This beam spans a gantry robot and carries its cross carriage; we build 50 a year. Measure x from its middle, y back from its front face.

- It rests on two saddles, in seats 161 mm wide from x = 725 to 790 mm on each side. Each has four M8 threads at x = 737 and 763, y = 40 and 120. The carriage's deck covers the screws' line from above, but the fitter tightens them before it goes on.
- On top lie two guide rails, 1,540 mm long, at y = 20 and 140 (M5 every 60 mm), and a rack screwed down along y = 60.
- Below hang drive brackets along y = 100 and 140, at places the fitter sets. Stops go on the back.
- Each end takes a cover, and the back two M5 earth screws.
- The carriage weighs 93 kg loaded. Of that, 57 kg hangs 187 mm ahead of the beam's centre.

The loaded carriage should make it sag by less than 0.5 mm.

So many things bolt on along straight lines that slots beat drilled patterns, and slots come free with an extrusion. At 50 beams a year one die pays. The section is 160 x 80 mm in 6063-T6, sawn to 1,550 mm, which leaves 50 mm of bearing in each seat.

Top and underside each have four 8 mm T-slots at y = 20, 60, 100 and 140; front and back have two each. A plain box with 4 mm walls already has I = 2.1 million mm⁴. With 912 N over 1,500 mm it sags 0.44 mm, and the slots' walls add stiffness. The closed section also resists the twist of the load hanging in front.

Extruded faces aren't flat enough for guides, so top and underside are skimmed. The floor is 10 mm thick under the saddle screws, which drop through 14 mm holes in the top. The back wall is 10 mm for the earth threads. Four ports along the section are tapped M6 at each end for the covers.

CAD program (CadQuery, mm):

```python
"""Bridge beam. The origin lies in its middle, so y = 0 in the solid is the brief's y = 80."""

import cadquery as cq

CORE = {4: 3.3, 5: 4.2, 6: 5, 8: 6.8, 12: 10.2, 14: 12}
CLEAR = {4: 4.5, 5: 5.5, 6: 6.6, 8: 9, 14: 16}
SPAN = 1600
SLOT_OPEN, SLOT_LIP, SLOT_W, SLOT_KNEE, SLOT_DEPTH, SLOT_WALL, SKIN = 8.2, 4.5, 13.6, 11, 14, 3, 4
PORT_DEPTH = 18
BRIDGE_L = 1550
BRIDGE_W = 160
BRIDGE_H = 80
FLAT_SLOTS, SIDE_SLOTS, BRIDGE_PORTS = (20, 60, 100, 140), (20, 60), (120, 40)
PAD_T, SADDLE_SCREWS, DRIVER_HOLE = 10, (26, 80), 14  # the wall is thicker under the saddle screws and the earth screws
SADDLE_SCREW_IN = 50
BRIDGE_EARTHS = (755, 730)
SIDES = (-1, 1)


def corners(a, b=None):
    """The four corners of a centred rectangle or square."""
    return [(i * a / 2, j * (b or a) / 2) for i in SIDES for j in SIDES]


SADDLE_HOLES = [(s * (SPAN / 2 - SADDLE_SCREW_IN) + x, y) for s in SIDES for x, y in corners(*SADDLE_SCREWS)]


def end_plane():
    """The section's workplane, at the low end of the beam."""
    return cq.Workplane("YZ", origin=(-BRIDGE_L / 2, 0, 0))


def t_slot():
    """A T-slot as long as the beam, hanging below the origin."""
    half = [
        (SLOT_OPEN / 2, 0),
        (SLOT_OPEN / 2, -SLOT_LIP),
        (SLOT_W / 2, -SLOT_LIP),
        (SLOT_W / 2, -SLOT_KNEE),
        (SLOT_OPEN / 2, -SLOT_DEPTH),
    ]
    return end_plane().polyline(half + [(-x, y) for x, y in reversed(half)]).close().extrude(BRIDGE_L)


def void_half(skin, side_wall):
    """The void's outline above the middle, from the centre web out to the side wall."""
    inner, outer = (y - BRIDGE_W / 2 for y in FLAT_SLOTS[2:])
    wall = SLOT_W / 2 + SLOT_WALL
    deep = SLOT_DEPTH + SLOT_WALL
    block = 52 / 2
    side_slot = SIDE_SLOTS[1] - BRIDGE_H / 2 - wall
    return [
        (SKIN / 2, BRIDGE_H / 2 - SKIN),
        (inner - wall, BRIDGE_H / 2 - SKIN),
        (inner - wall, BRIDGE_H / 2 - deep),
        (inner + wall, BRIDGE_H / 2 - deep),
        (inner + wall, BRIDGE_H / 2 - skin),
        (outer - wall, BRIDGE_H / 2 - skin),
        (outer - wall, BRIDGE_H / 2 - deep),
        (BRIDGE_W / 2 - block, BRIDGE_H / 2 - deep),
        (BRIDGE_W / 2 - block, BRIDGE_H / 2 - block),
        (BRIDGE_W / 2 - deep, BRIDGE_H / 2 - block),
        (BRIDGE_W / 2 - deep, side_slot),
        (BRIDGE_W / 2 - side_wall, side_slot),
    ]


def void(s, side_wall):
    """The void on one side of the centre web."""
    upper = void_half(SKIN, side_wall)
    lower = [(y, -z) for y, z in reversed(void_half(PAD_T, side_wall))]
    points = [(s * y, z) for y, z in upper + lower]
    return end_plane().polyline(points).close().extrude(BRIDGE_L).edges("|X").fillet(1.5)


slots = [(y - BRIDGE_W / 2, s * BRIDGE_H / 2, 90 - 90 * s) for y in FLAT_SLOTS for s in SIDES]
slots += [(s * BRIDGE_W / 2, z - BRIDGE_H / 2, -90 * s) for z in SIDE_SLOTS for s in SIDES]

beam = cq.Workplane("XY").box(BRIDGE_L, BRIDGE_W, BRIDGE_H).edges("|X").fillet(3)
for y, z, angle in slots:
    beam = beam.cut(t_slot().rotate((0, 0, 0), (1, 0, 0), angle).translate((0, y, z)))
beam = beam.cut(void(-1, SKIN)).cut(void(1, PAD_T))

beam = beam.cut(end_plane().pushPoints(corners(*BRIDGE_PORTS)).circle(CORE[6] / 2).extrude(BRIDGE_L))
for s in SIDES:
    beam = beam.cut(
        cq.Workplane("YZ", origin=(s * BRIDGE_L / 2, 0, 0))
        .pushPoints(corners(*BRIDGE_PORTS))
        .circle(6 / 2)
        .extrude(-s * PORT_DEPTH)
    )

beam = beam.cut(
    cq.Workplane("XY", origin=(0, 0, BRIDGE_H / 2)).pushPoints(SADDLE_HOLES).circle(DRIVER_HOLE / 2).extrude(-SKIN)
)
beam = beam.cut(
    cq.Workplane("XY", origin=(0, 0, -BRIDGE_H / 2)).pushPoints(SADDLE_HOLES).circle(CLEAR[8] / 2).extrude(PAD_T)
)
beam = beam.cut(
    cq.Workplane("XZ", origin=(0, BRIDGE_W / 2, 0))
    .pushPoints([(x, 0) for x in BRIDGE_EARTHS])
    .circle(5 / 2)
    .extrude(PAD_T)
)

result = beam
```
